- Feels grass under a robotic mower and connects it to a small circuit board inside; 48,000 a year.
- Datum: the lower rim of an insulating spacer, 20 mm outside and 16 mm inside, which the electrode must cover and pull upward. Up is plus.
- Spacer: up to +26, with an 8.2 mm hole at its top.
- Mower floor from +26: O-ring of 8 mm bore up to +28.1, then a hole of at least 8.2 mm up to +31.3, then 5.5 mm up to a flat boss top at +33.
- Circuit board: underside at +35.7, 1.6 mm thick, 5.3 mm hole with a contact pad on top.
- The ground is 26 mm below the datum; the mower drives both ways over wet grass, roots and stones.

The shape is that of a bolt: a wide head to feel with, a smooth stem to seal on and a thread to pull it tight. At 48,000 a year it is cold headed; turned from 18 mm bar, nearly four fifths of the metal would become chips. Stainless 304 heads well and keeps a clean surface in wet grass.

The head is 18 mm across and domed 6 mm deep, so grass and roots slide off whichever way the mower drives. That leaves 20 mm to the ground.

The 8 mm stem runs through the O-ring, then a cone leads down to an M5 tail. The tail passes the 5.5 mm hole and ends at +43.7. That leaves thread for one nut on the boss, which clamps the spacer, and a second on the board, which makes the contact.

A round head can't be gripped, so it has a 4 mm hexagon socket, 3.5 mm deep, to hold it while the nuts are tightened.

CAD program (CadQuery, mm):

```python
"""Electrode. A mushroom stud with an M5 tail, and a socket to hold it by; z = 0 is the back of its head."""

import math

import cadquery as cq

tub_z = 52
pod_z = 26
electrode_d = 18
electrode_z = 20
stem_d = 8
sensor_boss_z, jam_nut_high = 59, 2.7
sensor_board_z = sensor_boss_z + jam_nut_high
electrode_tail, electrode_socket = sensor_board_z + 8 - pod_z, (4, 3.5)  # across flats, depth
electrode_crown, electrode_rim = (0, electrode_z - pod_z), (electrode_d / 2, 0)
electrode_stem = [(stem_d / 2, 0), (stem_d / 2, tub_z + 2.6 - pod_z), (2.5, tub_z + 5.4 - pod_z), (2.5, electrode_tail - 0.5), (2, electrode_tail), (0, electrode_tail)]

# the head is a spherical cap, level at the crown
head_z = electrode_rim[1] - electrode_crown[1]
head_r = (electrode_rim[0] ** 2 + head_z**2) / (2 * head_z)
head_x = electrode_rim[0] / 2
head_mid = (head_x, electrode_crown[1] + head_r - math.sqrt(head_r**2 - head_x**2))

socket = (
    cq.Workplane("XY", origin=(0, 0, electrode_crown[1]))
    .polygon(6, electrode_socket[0], circumscribed=True)
    .extrude(electrode_socket[1])
    .rotate((0, 0, 0), (0, 0, 1), 30)
)

electrode = (
    cq.Workplane("XZ")
    .moveTo(*electrode_crown)
    .threePointArc(head_mid, electrode_rim)
    .polyline(electrode_stem, includeCurrent=True)
    .close()
    .revolve(360, (0, 0, 0), (0, 1, 0))
    .cut(socket)
)

result = electrode
```
